The formed ABS covers of a service robot stand on its base, and 370 mm higher their walls must be held in place sideways yet stay free to grow and shrink in height. This small piece, 800 a year at four per robot, is bonded inside a 3 mm wall that leans 1.65° inward toward the top and has an inner radius of 194 mm there. It engages an M4 screw that hangs 15 mm below a deck, with its axis 16.3 mm in from the wall. The piece's top lies 5 mm under the deck. Expect knocks of 50 N along the wall.

ABS bonds to ABS with adhesive and grows with it, so the lug is sawn from ABS flat bar. One end is cut at 1.65° to follow the lean of the wall. That end is flat and the wall is round, so the joint is 0.1 mm thick at the corners and 0.3 mm in the middle: it takes a gap-filling adhesive, such as a two-part acrylic, and not thin solvent. At 800 a year a saw and a drill jig are enough.

The block is 24 mm long, 18 mm wide and 16 mm high. Its 4.5 mm hole is plain, not threaded: the screw's end reaches 10 mm into it and locates the cover sideways with 0.25 mm of play, while the lug slides up and down. Over 370 mm, ABS grows by about 1 mm in 30 °C, which the 5 mm above the lug takes up.

A 50 N knock acts 16 mm from the bond. Over an 18 × 16 mm face that gives 800 / 864 = 0.9 MPa, which a good bond holds.

The part in CadQuery (millimetres):

```python
"""Slant lug. The hole's axis is z, the wall lies toward +x, and z = 0 is the underside, 21 mm below the deck."""

import math
import cadquery as cq

CLEAR = {3: 3.4, 4: 4.5, 5: 5.5, 6: 6.6, 10: 10.5}
FOOT_R, FOOT_Z = 206, 110  # the trunk is upright up to here, then a cone
SHOULDER_R = 184
SHOULDER_Z = 875
TRUNK_LEAN = math.degrees(math.atan2(FOOT_R - SHOULDER_R, SHOULDER_Z - FOOT_Z))
LUG_W = 18
LUG_L = 24
LUG_H = 16
LUG_HOLE = 16

lean = TRUNK_LEAN
width = LUG_W
hole = CLEAR[4]

slant = LUG_H / 2 * math.tan(math.radians(lean))
block = (
    cq.Workplane("XZ")
    .polyline([(LUG_HOLE - LUG_L, 0), (LUG_HOLE + slant, 0), (LUG_HOLE - slant, LUG_H), (LUG_HOLE - LUG_L, LUG_H)])
    .close()
    .extrude(width / 2, both=True)
    .faces(">Z")
    .workplane(origin=(0, 0, 0))
    .hole(hole)
)

result = block
```
